A nylon M3 screw has to clamp fittings to a 7.0 mm plate made of rigid foam between two 0.3 mm aluminium skins, without crushing the foam. This part lines the plate's 5.0 mm hole, lines up the plate's layers while they are bonded, and carries the screw's pull, at most 300 N, from one face to the other. The fitting on the far face must sit flat on the plate. It flies, so mass matters, and 33 are used a year.

The sleeve is a small column in compression. With 4.8 mm outside and a 3.2 mm bore for the M3 screw, its section is 10 mm², so 300 N gives 30 MPa, and 52 MPa on the chamfered end. The nylon screw, with 5 mm² of section, is at 60 MPa by then and gives first, so PA6 is enough, and it weighs less than half as much as aluminium.

The barrel is 7.0 mm long, exactly the plate's thickness, so its end lies flush and the fitting rests on sleeve and skin together. The 0.1 mm gap round it takes adhesive. At the other end a flange, 7 mm across and 0.5 mm thick, stops it on the skin and spreads the load there. A 0.3 mm chamfer leads it through the layers as they are stacked.

It is round throughout, so it is turned from bar in one clamping, bored and parted off.

The part in CadQuery (millimetres):

```python
"""Arm sleeve."""

import cadquery as cq

SKIN = 0.3
CORE = 6.4  # rigid PMI foam of 150 kg/m3
PLATE = CORE + 2 * SKIN
SLEEVE_D = 4.8
SLEEVE_BORE = 3.2
FLANGE_D, FLANGE = 7, 0.5
LEAD_IN = 0.3
length = PLATE
lead_in = LEAD_IN

result = (
    cq.Workplane("XY")
    .circle(SLEEVE_D / 2)
    .extrude(-length)
    .faces("<Z")
    .edges()
    .chamfer(lead_in)
    .union(cq.Workplane("XY").circle(FLANGE_D / 2).extrude(FLANGE))
    .faces(">Z")
    .workplane(origin=(0, 0, FLANGE))
    .hole(SLEEVE_BORE)
)
```
